- Joins the post and the leg of a floor-standing display frame, once at the floor and once at knee height.
- Post and leg: 50 mm square box section, 335 mm apart between faces, welded to the tie.
- The lower ties hold the frame down: each takes one M12 floor anchor, upright, midway between post and leg.
- Load: a visitor leans on the frame with 500 N at 1.28 m height, which pulls the anchor with up to 2.9 kN.
- Indoors or under a roof.
- Quantity: 32 a year, half of them at the floor.

Post and leg are 50 mm box, so the same section gives flush faces and simple welds. The tie is 50 × 50 × 3 mild steel, sawn square to 335 mm.

A 13.5 mm hole runs through both walls at mid-length for the anchor. Only the lower ties use it, but I drill all of them: one part can't be fitted in the wrong place, and the hole does no harm higher up.

The anchor's pull bends the tie by at most 2.9 kN × 335 / 4 = 0.24 kN m. With the hole and the rounded corners taken out, the section modulus is about 6,200 mm³, so the stress is about 40 MPa.

The top wall under the nut is the weak spot. Tightened with 40 N m, an M12 anchor pulls with about 40 / (0.2 × 0.012) = 17 kN, which can dent the 3 mm wall under an ordinary washer. Each lower tie therefore gets a steel plate washer of 50 × 50 × 10 mm with a 13.5 mm hole under the nut, to bring the force to the side walls. It is a loose piece that goes on with the anchor, 16 a year, so the model shows the tie alone. The anchor must be long enough to clamp 60 mm, the tie and the plate together.

The model, in build123d:

```python
"""Frame tie."""

from build123d import *

CLEAR = {3: 3.4, 5: 5.5, 12: 13.5, 16: 17.5, 20: 22, 24: 26, 30: 33}  # clearance holes
RACK_W = 435
RACK_BOX = (50, 50, 3)


def cross_hole(d, at, along="x", length=3000):
    with Locations(Location(at, (0, 90, 0) if along == "x" else (90, 0, 0))):
        Cylinder(d / 2, length, mode=Mode.SUBTRACT)


def hollow(section, length, start=0.0, end=0.0):
    """A length of box section; its ends may be mitred."""
    w, h, wall = section
    with BuildPart() as tube:
        with BuildSketch(Plane.XY.offset(-w)):
            RectangleRounded(w, h, 1.5 * wall)
            RectangleRounded(w - 2 * wall, h - 2 * wall, 0.5 * wall, mode=Mode.SUBTRACT)
        extrude(amount=length + 2 * w)
        split(bisect_by=Plane.XY.rotated((0, -start, 0)), keep=Keep.TOP)
        split(bisect_by=Plane((0, 0, length), z_dir=Plane.XY.rotated((0, -end, 0)).z_dir), keep=Keep.BOTTOM)
    return tube.part


with BuildPart() as tie:
    add(hollow(RACK_BOX, RACK_W - 2 * RACK_BOX[0]))
    cross_hole(CLEAR[12], (0, 0, RACK_W / 2 - RACK_BOX[0]), "y")  # for an anchor, with a loose plate washer of 50 x 50 x 10 under its nut

result = tie.part
```
